The camera ball hangs in a fork, and each arm of the fork is open on its outer side for access. Close it. One side hides the tilt motor, the other a plain pivot; both get the same cover.

From the ball's centre, outward and up:
- The cover seats at 76 out. Three posts of 8 mm end there, with pilot holes for 2.9 mm screws: ±40 sideways at 38 up, and 0 at 48 down.
- The motor's parts reach 89.5 out.
- Above 56 up, the fork goes on as an upright drum of 99 mm radius, cut flat at 93 out. Continue it down to the height of the ball's centre, and close it below with a sphere of the same radius.
- Leads come down out of the hollow drum into this space, at 84 to 86 out.

It meets rain and a 25 m/s wind. Two per aircraft, 24 a year.

The cover completes a shape that is part drum, part sphere and part flat. Printed PA12 follows it without a tool.

It is an open shell, 1.5 mm thick and 17 mm deep, with its flat at 93 mm. The inside face is then at 91.5, which clears the motor's parts by 2 mm. The top edge has no wall, so the leads run straight down from the drum. It stops 0.4 mm short of the fork, for paint and print tolerance. That gap has no lip behind it, and the rest of the edge only butts against the fork, so a dry joint would let rain in to the motor and leads. The cover is therefore bedded in neutral-cure silicone, which fills the gap and runs on round the whole joint. For access the bead is cut with a knife, and a new one is laid when the cover goes back. The fork's arm is hollow to 12 mm below this joint, so the drain for any water that still gets in belongs there: the fork's designer is asked for a 4 mm hole up through the skin of each arm at its lowest point, 9 mm inward of the cover's seat. It must be there before the cover goes on.

Three 9.5 mm columns stand on the fork's posts. The screw heads sink into them and bear on 2.5 mm of nylon, so nothing sticks out into the wind and the shell itself is not clamped.

A raised panel of 48 x 72 mm doubles the thickness of the flat. The shape is the same to left and right, so one piece, turned half round, fits the other arm.

CAD program (build123d, mm):

```python
"""Cheek cover."""

from functools import cache
from build123d import *

BALL_R = 99
COVER_Y = 76
COVER_FLAT = 93
COVER_TOP = 56
YOKE_TOP = 122
TURRET_WALL = 1.5
COVER_SCREWS = ((-40, 38), (40, 38), (0, -48))
CUT, KEEP = Mode.SUBTRACT, Mode.INTERSECT
FORE = (1, 0, 0)
LEFT = (0, 1, 0)
FAR = 3000


def facing(at, z, x=None):
    """A place whose z axis points along z."""
    return Location(Plane(origin=at, z_dir=z, x_dir=x or (LEFT if abs(z[0]) == 1 else FORE)))


def spots(points, z=0, base=Location()):
    return [base * Pos(x, y, z) for x, y in points]


def box(x0=-FAR, x1=FAR, y0=-FAR, y1=FAR, z0=-FAR, z1=FAR):
    (x0, x1), (y0, y1), (z0, z1) = sorted((x0, x1)), sorted((y0, y1)), sorted((z0, z1))
    return Solid.make_box(x1 - x0, y1 - y0, z1 - z0, Plane((x0, y0, z0)))


def pins(places, d, z0, z1, mode=Mode.ADD):
    """A round boss at each place, from z0 to z1 along its axis."""
    add([Solid.make_cylinder(d / 2, z1 - z0, Plane(p).offset(z0)) for p in places], mode=mode)


def holes(places, d, z0, z1):
    pins(places, d, z0, z1, CUT)


@cache
def capsule(inset):
    """The outside of the yoke: a drum with a round end and two flats."""
    r = BALL_R - inset
    with BuildPart() as body:
        with BuildSketch(Plane.XZ):
            with BuildLine():
                Polyline((r, 0), (r, YOKE_TOP - inset), (0, YOKE_TOP - inset), (0, -r))
                CenterArc((0, 0), r, 270, 90)
            make_face()
        revolve(axis=Axis.Z)
        add(box(y0=inset - COVER_FLAT, y1=COVER_FLAT - inset), mode=KEEP)
    return body.part


def cheek(s):
    """The seat of a cheek cover, with z outward and y up."""
    return facing((0, s * COVER_Y, 0), (0, s, 0), (-s, 0, 0))


screws = spots(COVER_SCREWS, base=cheek(1))
with BuildPart() as cover:
    add(capsule(0))
    add(box(y0=COVER_Y, z1=COVER_TOP - 0.4), mode=KEEP)  # the whole edge is bedded in neutral-cure silicone
    with BuildPart(mode=CUT):
        add(capsule(TURRET_WALL))
        holes(screws, 9.5, -1, 30)
    with BuildSketch(Plane(cheek(1)).offset(COVER_FLAT - COVER_Y)):  # raised panel
        with Locations((0, 12)):
            RectangleRounded(48, 72, 18)
    extrude(amount=1.5)
    holes(screws, 3.2, -1, 3)
    holes(screws, 6.2, 2.5, 30)

result = cover.part
```
